- A pool robot's jet head turns on a fixed collar. This part keeps it from lifting off, and leads the water into the impeller inside it.
- Datum plane: the lower end of the head's journal, where three bosses for 2.9 mm thread-forming screws end on a 27.5 mm radius. The part turns with the head.
- Collar: bore radius 34, underside 0.5 mm above the plane.
- Bearing ring: loose between journal and collar, radius 31.8 to 33.65, lower end 0.3 mm above the plane. The head rests on it.
- Head's floor: a 46.3 mm hole, from 8 to 10 mm above.
- Impeller: blades from 11.5 mm above, radius 12 to 28.5.
- A fixed 17 mm shaft tower reaches up to 0.5 mm below the plane.
- Flow 76 L/min, with sand in it.
- Lifting the full robot by its head puts 100 N on this part.
- One per robot, 50,000 a year.

Holding down and guiding the water happen in the same place, so one moulding does both. A disc of 37 mm radius and 2 mm thickness laps the collar's bore by 3 mm; if the head is pulled up, it takes the loose bearing ring along and meets the collar after 0.5 mm. Three screws share the 100 N at 33 N each.

From the disc a tube rises 10 mm, flush with the top of the head's floor and 1.5 mm short of the blades. Its bore radius of 21 mm leaves at least 1,160 mm² round the shaft tower, so the water passes at 1.1 m/s at most. The lower edge is rounded to 3 mm to let it in smoothly. The tube is 2 mm thick and fits the floor's hole closely, which keeps water from slipping back round it.

Acetal rubs on the wet collar without grease. The funnel stands in the core, so the tool simply opens and shuts.

CAD program (FreeCAD, mm):

```python
"""Retainer. Holds the head down on its bearing ring and is the impeller's inlet funnel.

Z is the height above the pool's floor; the brief's datum plane lies at JOURNAL_Z."""

import math
import FreeCAD as App
import Part
from FreeCAD import Vector

THIN = 2  # disc, tube and the head's floor
CLEAR_D = 3.2
JOURNAL_Z = 149
EYE_R, RETAINER_R, RETAINER_SCREW_R = 21, 37, 27.5
HEAD_Z = 157
HEAD_FLOOR_Z = HEAD_Z + THIN


def outline(*corners):
    """A face through corners (radius, height) on the XZ plane; a third number rounds that corner."""
    points = [Vector(corner[0], 0, corner[1]) for corner in corners]
    starts, middles, ends = [], [], []
    for i, corner in enumerate(corners):
        point = points[i]
        if len(corner) == 2:
            starts.append(point)
            middles.append(None)
            ends.append(point)
            continue
        radius = corner[2]
        back = (points[i - 1] - point).normalize()
        ahead = (points[(i + 1) % len(points)] - point).normalize()
        half = back.getAngle(ahead) / 2
        setback = radius / math.tan(half)
        starts.append(point + back * setback)
        middles.append(point + (back + ahead).normalize() * (radius / math.sin(half) - radius))
        ends.append(point + ahead * setback)
    edges = []
    for i in range(len(points)):
        edges.append(Part.LineSegment(ends[i - 1], starts[i]).toShape())
        if middles[i]:
            edges.append(Part.Arc(starts[i], middles[i], ends[i]).toShape())
    return Part.Face(Part.Wire(edges))


def turned(*corners):
    """The section (radius, height) revolved about Z."""
    return outline(*corners).revolve(Vector(0, 0, 0), Vector(0, 0, 1), 360)


under = JOURNAL_Z - THIN
retainer = turned((RETAINER_R, under), (RETAINER_R, JOURNAL_Z), (EYE_R + THIN + 0.2, JOURNAL_Z, 0.8),
                  (EYE_R + THIN, HEAD_FLOOR_Z), (EYE_R, HEAD_FLOOR_Z), (EYE_R + 0.2, under, 3))
for i in range(3):
    hole = Part.makeCylinder(CLEAR_D / 2, THIN, Vector(RETAINER_SCREW_R, 0, under))
    hole.rotate(Vector(0, 0, 0), Vector(0, 0, 1), i * 120)
    retainer = retainer.cut(hole)

result = retainer
Part.show(result)
```
